The wrist of a palletizing arm is a fork that swings on the forearm's end. Design the shaft that joins them, 500 a year. Zero is the middle of the fork, in mm along the axis.

- Fork ears: from 45 to 100 on the near side and from 45 to 101 on the far side, bored 60 H7. The near ear's outer face has six M6 threads on an 88 circle.
- Forearm boss: ±42. Two taper bearings of 50 bore lie within ±34; seals for a 60 mm track fill 34 to 42 on both sides.
- In the far ear a loose sleeve, 60 outside and 50 inside, runs from −34 to −102. A washer with a 17.5 hole and a chosen shim must press it against the bearings.
- Wrist and load weigh 160 kg. A levelling link also pulls on the fork with up to 11.4 kN, 159 to the near side of the middle.
- The shaft goes in from the near side, after the fork is in place.

Since it is pushed in from one side, the shaft may only get thinner toward its far end. It steps from a 104 mm flange to 59.96 mm in the near ear, then to 49.98 through the bearings and 49.96 under the sleeve. The 60 mm step also serves as the near seal's track and the first bearing's shoulder.

The off-centre link loads the near ear most, with about 18.2 kN. Over 46 mm to the nearer bearing that bends the 50 mm section with 68 N/mm², which quenched and tempered 42CrMo4 bears easily.

Six sunk M6 screws hold the 9 mm flange to the near ear and keep the shaft from turning. The far end has an M16 thread and stops 0.5 mm short of the sleeve, so the shim decides how hard the bearings are pressed. That holds only while the washer, 68 mm wide, clears the far ear. The ear's face is as cast, and the sleeve stands just 1 mm proud of it, less than such a casting may stray. So the ear must be spot-faced to 100, 72 mm wide, when its bore is cut.

The part is long for its diameter, so it is turned against a tailstock. Its seats are then ground in one holding, and only the flange is painted.

CAD program (CadQuery, mm):

```python
"""Wrist shaft."""

import cadquery as cq

SLIP = 0.04  # play of a pin
EDGE = 0.8  # chamfer on every outer corner of a turned piece
PITCH, TAP_DRILL = 2, 14  # M16
CLEAR, COUNTERBORE = 6.6, 11  # M6
PIN_D = 50
COLLAR_D = 60
SEAL_W = 8
JOURNAL_D = PIN_D - 0.02
CAP_D = 104
CAP_PCD = 88
CAP_T = 9

FOREARM_END = 42
WRIST_HALF = 100
PULL = 0.5
WRIST_JOURNAL, SLEEVE_END = FOREARM_END - SEAL_W, -WRIST_HALF - 2

z0, z1 = SLEEVE_END + PULL, WRIST_HALF + CAP_T
pin_r, journal_r = (PIN_D - SLIP) / 2, JOURNAL_D / 2
collar_r, cap_r = (COLLAR_D - SLIP) / 2, CAP_D / 2

# The points (r, z) of a stepped surface with its corners chamfered
contour = [
    (0, z0),
    (pin_r - EDGE, z0),
    (pin_r, z0 + EDGE),
    (pin_r, 1 - WRIST_JOURNAL),
    (journal_r, 1 - WRIST_JOURNAL),
    (journal_r, WRIST_JOURNAL),
    (collar_r - EDGE, WRIST_JOURNAL),
    (collar_r, WRIST_JOURNAL + EDGE),
    (collar_r, WRIST_HALF),
    (cap_r - EDGE, WRIST_HALF),
    (cap_r, WRIST_HALF + EDGE),
    (cap_r, z1 - EDGE),
    (cap_r - EDGE, z1),
    (0, z1),
]
piece = cq.Workplane("XZ").polyline(contour).close().revolve(360, (0, 0), (0, 1))

# flange screws: clearance holes with counterbores for socket screws
piece = (
    piece.faces(">Z")
    .workplane(origin=(0, 0, z1))
    .polarArray(CAP_PCD / 2, 30, 360, 6)
    .cboreHole(CLEAR, COUNTERBORE, 6 + 0.5, CAP_T)
)

# end bolt: M16, with three pitches of drilled hole under the tap
result = (
    piece.faces("<Z")
    .workplane(origin=(0, 0, z0))
    .cboreHole(TAP_DRILL, 16, 26, 26 + 3 * PITCH)
)
```
